- This end wall of a pump cabinet, 230 wide and 275 high, carries the controls and lets in room air. An extraction duct at the far end, 29 across at its throat, draws the air through.
- Places are y/z from the cabinet's middle at the floor; depth is from the outer face.
- Keypad, stuck on outside: 110 x 76, centred at -15/226, with a clear field of 66 x 18 at -15/240. Its flat tail enters at 29/196.
- Display behind that field, on four M3 standoffs 76 x 36 apart.
- Emergency stop, M16, 75/240. Earth stud, M4, 72/42.
- Base, 225.2 wide: M6 each side at depth/z 12/49 and 21.5/36.5. Leaked water in it may stand up to z 24.
- Covers start at depth 24.4 above z 60 and at 45.4 below z 39, with a straight slant between.
- Roof ledge, depth 13: M8 lifting eyes at y -65 and 85, M4 at -30 and 50.
- Yearly need: 1,000.

Air intake and control panel share one sheet of 2 mm DC01, laser-cut and folded into a pan. Its flanges are 24 deep at the top and sides, and meet the covers with a seam of 0.4. At the foot they widen into gussets 45 deep, which fill the covers' clipped corners.

**Air:** thirteen upright slots of 40 x 5 give 13 x 195 = 2,530 mm², 3.8 times the duct's throat of 660 mm², so the duct and not this wall sets the flow. The slots are too narrow for a finger. They start at z 55, well above any water in the base.

**Controls:** the display's window is 66 x 18, the same as the keypad's clear field. The four standoff holes and the 14 x 4 slot for the tail all lie under the keypad, which hides and covers them. The stop switch has its own hole of 16.5, with its centre 35 beyond the keypad's edge.

**Base:** the flanges stand 226 apart inside, which leaves 0.4 a side.

The part in build123d (millimetres):

```python
"""Operator frame. Its outer face is at x = 0, and depth runs toward -x; y and z are the cabinet's."""

from build123d import *

DOWN = (Align.CENTER, Align.CENTER, Align.MAX)
SIDES = (-1, 1)
CLEAR = {3: 3.4, 4: 4.5, 5: 5.5, 6: 6.6, 8: 9}
BULKHEAD = 16  # M16 x 1
LENGTH, HEIGHT = 450, 275
WIDTH = 230
FRAME_T, FRAME_R, FRAME_W, FRAME_Z = 2, 1.5, 24, 24
GUSSET_W, GUSSET_LOW, GUSSET_HIGH = 45, 39, 60
CORNER_BOLT = (12, 49)
ANCHOR_BOLT = (21.5, 36.5)
END_X, INNER_Y, INNER_Z = LENGTH / 2, WIDTH / 2 - FRAME_T, HEIGHT - FRAME_T
COVER_TOP_SCREW = 40  # from the middle line of the top flange's holes
LIFT_X, LIFT_Y = 212, 75  # M8 for four eye bolts
FLANGE_SCREWS = ((8, LIFT_Y), (4, COVER_TOP_SCREW))  # through the top flange into the roof ledge
LOW_STUD = (72, 42)
DISPLAY_AT = (-15, 240)
DISPLAY_WINDOW = (66, 18)
DISPLAY_SCREWS = (76, 36)
TAIL_AT = (29, 196)
STOP_AT = (75, 240)
VENT_SLOT, VENT_PITCH, VENT_COUNT, VENT_Z = (40, 5), 12, 13, 75
PUMP_Y = 10


def outline(points, plane=Plane.XY):
    """A polygon; a third number rounds that corner."""
    with BuildSketch(plane) as sketch:
        with BuildLine():
            Polyline([p[:2] for p in points], close=True)
        make_face()
        for p in points:
            if len(p) == 3:
                fillet(sketch.vertices().sort_by_distance((p[0], p[1], 0))[0], p[2])
    return sketch.sketch


def pad(points, plane, amount, mode=Mode.ADD, both=False):
    extrude(outline(points, plane), amount, dir=plane.z_dir, both=both, mode=mode)


def drill(d, depth, plane, places=((0, 0),)):
    """Holes that go into the face on that plane."""
    with Locations(plane), Locations(*places):
        Cylinder(d / 2, depth, align=DOWN, mode=Mode.SUBTRACT)


def grid(across, high, centre=(0, 0)):
    """Four places round a centre; two if high is 0."""
    return [(centre[0] + s * across / 2, centre[1] + t * high / 2) for s in SIDES for t in (SIDES if high else (0,))]


def end_frame(bolts, middle):
    """A folded pan whose outer face is at x = 0, with its flanges toward +x. middle: the y of the middle line of the top flange's holes."""
    bend, half = FRAME_R + FRAME_T, WIDTH / 2
    with BuildPart() as part:
        pad([(FRAME_W, -half), (0, -half, bend), (0, half, bend), (FRAME_W, half), (FRAME_W, INNER_Y), (FRAME_T, INNER_Y, FRAME_R),
             (FRAME_T, -INNER_Y, FRAME_R), (FRAME_W, -INNER_Y)], Plane.XY.offset(FRAME_Z), HEIGHT - bend - FRAME_Z)
        pad([(0, FRAME_Z), (0, HEIGHT, bend), (FRAME_W, HEIGHT), (FRAME_W, INNER_Z), (FRAME_T, INNER_Z, FRAME_R), (FRAME_T, FRAME_Z)],
            Plane.XZ, half - bend - 0.5, both=True)
        for start in (INNER_Y, -half):
            pad([(bend, FRAME_Z), (GUSSET_W, FRAME_Z), (GUSSET_W, GUSSET_LOW), (FRAME_W, GUSSET_HIGH), (FRAME_W, HEIGHT, 1), (bend, HEIGHT)],
                Plane.XZ.offset(start), FRAME_T)
        drill(CLEAR[6], WIDTH, Plane.XZ.offset(half), bolts)
        for d, y in FLANGE_SCREWS:
            drill(CLEAR[d], FRAME_T, Plane.XY.offset(HEIGHT), [(END_X - LIFT_X, middle + s * y) for s in SIDES])
    return part.part


with BuildPart() as part:
    add(end_frame([CORNER_BOLT, ANCHOR_BOLT], -PUMP_Y), rotation=(0, 0, 180))
    with BuildSketch(Plane.YZ):
        with Locations(DISPLAY_AT):
            RectangleRounded(*DISPLAY_WINDOW, 1)
            with Locations(*grid(*DISPLAY_SCREWS)):
                Circle(4.2 / 2)
        with Locations(TAIL_AT):  # for the keypad's tail
            SlotOverall(14, 4)
        with Locations(STOP_AT):
            Circle((BULKHEAD + 0.5) / 2)
        with Locations(LOW_STUD):
            Circle(2)
        with Locations((0, VENT_Z)), GridLocations(VENT_PITCH, 0, VENT_COUNT, 1):
            SlotOverall(*VENT_SLOT, rotation=90)
    extrude(amount=-FRAME_T, mode=Mode.SUBTRACT)

result = part.part
```
